A servo arm has to move a control horn on a drone's wing, out in the open air. Please design the link between them. Two per aircraft make 2,000 a year.

Datum is the middle of the servo arm's pin hole. The arm is 2 mm thick with a 2.1 mm hole, and both pins are parallel. The horn's pin is 107.1 mm aft and 19.7 mm further out along the pin direction. A clevis sits on the horn: it takes an M2 thread, its mouth is 22 mm short of the horn's pin, and its threaded hole is 11 mm deep. A 1.6 mm lock nut goes in front of it. On the inboard side of the arm, a clip 1.6 mm thick must go over the link's end; it then snaps round the link 7 to 10.5 mm aft of the pin hole, which holds both in place. The length needs some adjustment. Servo stall puts 32 N through it, push or pull. It gets wet with dew.

One bent wire can be pin, rod and thread together. I choose 2 mm stainless spring steel: it fits the 2.1 mm hole, takes the M2 thread directly and does not rust.

The end leg reaches 5 mm inboard of the arm's middle. That passes the arm's 1 mm half thickness and the clip, with some left over. On the other side the bend, of 3 mm radius, begins just clear of the arm's face.

The wire then runs outward at 11.8° and straightens for its last 15 mm, so the clevis sits square on the horn. Eleven millimetres are threaded: 7 mm in the clevis, 1.6 mm under the nut, and about 2.4 mm to shorten the link.

The kink puts the wire 4.8 mm off the line between the pins where the thread starts. Thirty-two newtons there bend the 1.5 mm root to 455 MPa, a third more when pushing; spring wire bears it. Buckling needs 128 N.

CAD program (CadQuery, mm):

```python
"""Pushrod."""

import math
import cadquery as cq

Z0 = 65  # height of the wing's chord plane
UPPER_FOIL = (0.175, 0.195, 0.075)
TRAILING_EDGE = 3.2  # thickness of the wing's trailing edge
PANEL_X = 395
PANEL_LEAD, PANEL_TRAIL = -63, 216
LEAD_SWEEP, TRAIL_SWEEP = 21, 9
HINGE_CHORD = 0.775
TAPE_T = 0.2
SERVO_AT = (540, 80, Z0 + 6.5)
ARM_R = 15
ROD_D = 2
ROD_R = 3
ROD_LEG = 5
ROD_OUT = 3.6
ROD_THREAD = 11
CLEVIS_L = 22
CLEVIS_GRIP = 7
HORN_AFT, HORN_SINK, HORN_SLOPE, HORN_HOLE = 14, 2.2, 6.3, (-11, 22)


def foil(p):
    """Height of the upper skin at the share p of the chord, in chords."""
    a, b, c = UPPER_FOIL
    return math.sqrt(p) * (1 - p) * (a * (1 - p) ** 2 + 2 * b * p * (1 - p) + c * p * p)


def hinge_y(x):
    lead = PANEL_LEAD + (x - PANEL_X) * math.tan(math.radians(LEAD_SWEEP))
    trail = PANEL_TRAIL + (x - PANEL_X) * math.tan(math.radians(TRAIL_SWEEP))
    return lead + HINGE_CHORD * (trail - lead)


HINGE_SWEEP = math.atan(hinge_y(PANEL_X + 1) - hinge_y(PANEL_X))
HINGE_WAY = cq.Vector(math.cos(HINGE_SWEEP), math.sin(HINGE_SWEEP), 0)
HINGE_AFT = cq.Vector(-math.sin(HINGE_SWEEP), math.cos(HINGE_SWEEP), 0)
HINGE_Z = Z0 + (PANEL_TRAIL - PANEL_LEAD) * foil(HINGE_CHORD) + HINGE_CHORD * TRAILING_EDGE / 2
HINGE_ROOT = cq.Vector(PANEL_X, hinge_y(PANEL_X), HINGE_Z + TAPE_T / 2)
SERVO_PLACE = cq.Location(cq.Plane(SERVO_AT, HINGE_AFT, HINGE_WAY))  # x aft, y up, z along the hinge
HINGE_PLACE = cq.Location(
    cq.Plane(HINGE_ROOT + HINGE_WAY * (cq.Vector(SERVO_AT) - HINGE_ROOT).dot(HINGE_WAY), HINGE_AFT, HINGE_WAY)
)
HORN_SEAT = cq.Location(cq.Vector(HORN_AFT, -HORN_SINK, 0), cq.Vector(0, 0, 1), -HORN_SLOPE)
ARM_PIN = cq.Vector((SERVO_PLACE * cq.Location(cq.Vector(0, ARM_R, 0))).toTuple()[0])
HORN_PIN = cq.Vector((HINGE_PLACE * HORN_SEAT * cq.Location(cq.Vector(*HORN_HOLE, 0))).toTuple()[0])
ROD_SPAN = HORN_PIN - ARM_PIN
ROD_END = ROD_SPAN.Length - CLEVIS_L + CLEVIS_GRIP
ROD_KINK = ROD_END - ROD_THREAD - 4
HORN_OUT = ROD_OUT + ROD_KINK * math.tan(HINGE_SWEEP)  # the rod lies along the airflow
ROD_CORNERS = [(0, 0, -ROD_LEG), (0, 0, ROD_OUT), (ROD_KINK, 0, HORN_OUT), (ROD_END, 0, HORN_OUT)]

path = cq.Wire.makePolygon([cq.Vector(*c) for c in ROD_CORNERS]).fillet(ROD_R)

result = cq.Workplane("XY", origin=ROD_CORNERS[0]).circle(ROD_D / 2).sweep(path)
```
